- 1,800 a year. This rail closes the short side of a shelf frame on a picking robot, carries the deck's edge and keeps totes from sliding off.
- Datum: the rail's underside, its centreline and its mid-length.
- It fits between two posts, 452.8 mm apart and 22.2 mm wide. Each post offers two M6 screws on the centreline, 6 and 44 mm up, which reach 18 mm into the rail.
- Deck: 1.9 mm sheet, its underside 26 mm up. On the upper two shelves an M5 screw holds it at mid-length, 17 mm inward of the centreline, in a clinch nut that needs a 6.4 mm hole.
- The long sides' own deck supports lie at the same height and reach 12.9 mm past each end of this rail.
- The rail must stand at least 20 mm above the deck.
- Load: up to 250 N at mid-length. Hands and totes pass over it.

At 1,800 a year, one extruded profile can hold every function, so that only sawing, drilling, tapping, a notch at each end and powder coating remain. 6063-T6 extrudes well into thin hollow sections.

The profile is a 20 x 53 mm box with 2 mm walls, narrower than the posts. Two round ports run its whole length at 6 and 44 mm, and are tapped M6, 20 mm deep, at both ends. No brackets or welds are needed.

A ledge 14 mm wide and 3 mm thick, its top at 26 mm, carries the deck and takes the nut's hole at mid-length. It is cut back 13.5 mm at each end, which clears the neighbouring supports by 0.6 mm.

Above the deck 25 mm of rail remains as a lip, with its outer top edge rounded to 13 mm for hands and totes. Under 250 N at mid-length the plain box alone, without ports and ledge, would see a bending stress of 28,300/3,400, about 8 MPa.

The model, in build123d:

```python
"""Cross rail. Its length runs along z, with y up and x pointing out, away from the deck."""

from build123d import *

CORE = {2: 1.6, 3: 2.5, 4: 3.3, 5: 4.2, 6: 5, 8: 6.8}
CLINCH_NUT_HOLE = 6.4
RACK_W = 475
POST = 22.225
RAIL_W, RAIL_H, RAIL_WALL, RAIL_NOSE_R = 20, 53, 2, 13
RAIL_PORTS, PORT_BOSS, PORT_THREAD = (6, 44), 10, 20
LEDGE_W, LEDGE_T, LEDGE_TOP = 14, 3, 26
CROSS_RAIL = RACK_W - POST
LEDGE_NOTCH = 13.5  # the cross rails' ledges end short of the long rails'
CUT = Mode.SUBTRACT


def facing(at, way, x_dir=None):
    """A place whose z points that way."""
    return Location(Plane(at, x_dir=x_dir, z_dir=way))


def circles(d, points):
    with BuildSketch() as pattern:
        with Locations(*points):
            Circle(d / 2)
    return pattern.sketch


def rail_section():
    """A hollow rail with a round nose, two screw ports and a ledge for the deck."""
    with BuildSketch() as void:
        with Locations((0, RAIL_H / 2)):
            Rectangle(RAIL_W - 2 * RAIL_WALL, RAIL_H - 2 * RAIL_WALL)
        fillet(void.vertices().sort_by_distance((RAIL_W, RAIL_H))[0], RAIL_NOSE_R - RAIL_WALL)
        for port, edge in zip(RAIL_PORTS, (0, RAIL_H)):
            SlotCenterPoint((0, edge), (0, port), PORT_BOSS, mode=CUT)
        offset(amount=-0.8)  # rounds every corner
        offset(amount=0.8)
    with BuildSketch() as section:
        Rectangle(RAIL_W, RAIL_H, align=(Align.CENTER, Align.MIN))
        fillet(section.vertices().sort_by_distance((RAIL_W, RAIL_H))[0], RAIL_NOSE_R)
        fillet([v for v in section.vertices() if v.Y < 1 or v.X < 1 - RAIL_W / 2], RAIL_WALL)
        with Locations((-RAIL_W / 2, LEDGE_TOP)):
            Rectangle(LEDGE_W, LEDGE_T, align=Align.MAX)
        fillet(section.vertices().group_by(Axis.X)[0], 0.8)
        add(void.sketch, mode=CUT)
        add(circles(CORE[6], [(0, port) for port in RAIL_PORTS]), mode=CUT)
    return section.sketch


def rail(length, deck_screws):
    with BuildPart() as bar:
        extrude(rail_section(), amount=length / 2, both=True)
        with Locations(*[(0, port, end * length / 2) for port in RAIL_PORTS for end in (-1, 1)]):
            Cylinder(6 / 2, 2 * PORT_THREAD, mode=CUT)
        with Locations(*[facing((-(RAIL_W + LEDGE_W) / 2, LEDGE_TOP, z), (0, 1, 0)) for z in deck_screws]):
            Hole(CLINCH_NUT_HOLE / 2)
    return bar.part


with BuildPart() as bar:
    add(rail(CROSS_RAIL, (0,)))
    with Locations(*[(-RAIL_W / 2, LEDGE_TOP, end * CROSS_RAIL / 2) for end in (-1, 1)]):
        Box(LEDGE_W, RAIL_H, 2 * LEDGE_NOTCH, align=(Align.MAX, Align.CENTER, Align.CENTER), mode=CUT)

result = bar.part
```
